The little finger of an artificial hand is soft silicone, 12 to 14 mm thick, and needs a core that carries it along and springs back when it is pushed aside. The core starts flush with the back of a cast aluminium bar, 9 mm thick, in a 3.1 mm hole right through it. An M3 set screw reaches it from the side away from the palm, 4.5 mm from the bar's back. From that back the finger's middle line runs 33 mm straight along the hole's axis, then bends by 48 degrees toward the palm and ends 14 mm further on.

A knock of 100 N on this finger and its neighbour gives each 50 N at the tip. The finger must not twist in its hole. Sweat can reach the core. 200 are needed each year.

A single bent wire follows the finger's line and needs no joint. The tip is about 36 mm from the hole's mouth, so 50 N bends the wire with 1.8 N m. At 3 mm diameter that makes about 680 MPa. Soft stainless would stay bent; spring-hard 301 returns, and it resists sweat.

The bend has a 12 mm radius, four times the wire, which hard wire takes without cracking and which keeps the core near the middle of the silicone.

A flat, 0.4 mm deep and 9 mm long, is ground at the root. The set screw bears on it, so the finger cannot turn. The flat runs out at the root, so only the screw's grip keeps the finger from drawing out: the screw is tightened firmly and held with threadlocker. The flat ends at the hole's mouth, where it can raise the stress to about 830 MPa, which the hard wire still carries. Both ends are chamfered 0.5 mm: the root enters its hole easily, and the tip does not cut the silicone when the soft hand is drawn on.

The model, in CadQuery:

```python
"""Little finger wire."""

import math
import cadquery as cq

WIRE_D = 3
WIRE_BEND_R = 12
WIRE_TIP = 0.5
WIRE_FLAT = 0.4
WIRE_FLAT_L = 9
LITTLE_WIRE = [(72.5, 10.5), (105, 3), (112, -9.5)]


def polar(centre, radius, angle):
    return centre[0] + radius * math.cos(math.radians(angle)), centre[1] + radius * math.sin(math.radians(angle))


def heading(a, b):
    return math.degrees(math.atan2(b[1] - a[1], b[0] - a[0]))


def wire_corners(corners):
    """A finger wire's corners, with its root at the origin and its first leg along x."""
    return [polar((0, 0), math.dist(corners[0], corner), heading(corners[0], corner) - heading(*corners[:2])) for corner in corners]


def wire_path(corners):
    root, bend, tip = wire_corners(corners)
    turn = heading(bend, tip)
    setback = WIRE_BEND_R * math.tan(math.radians(abs(turn) / 2))
    return (
        cq.Workplane("XY")
        .moveTo(*root)
        .lineTo(bend[0] - setback, bend[1])
        .tangentArcPoint(polar(bend, setback, turn), relative=False)
        .lineTo(*tip)
    )


corners = LITTLE_WIRE

wire = (
    cq.Workplane("YZ")
    .circle(WIRE_D / 2)
    .sweep(wire_path(corners))
    .faces("%PLANE")
    .edges()
    .chamfer(WIRE_TIP)
)
flat = cq.Workplane("XY", origin=(0, WIRE_D / 2 - WIRE_FLAT, 0)).box(
    WIRE_FLAT_L, WIRE_D, WIRE_D, centered=(False, False, True)
)

result = wire.cut(flat)
```
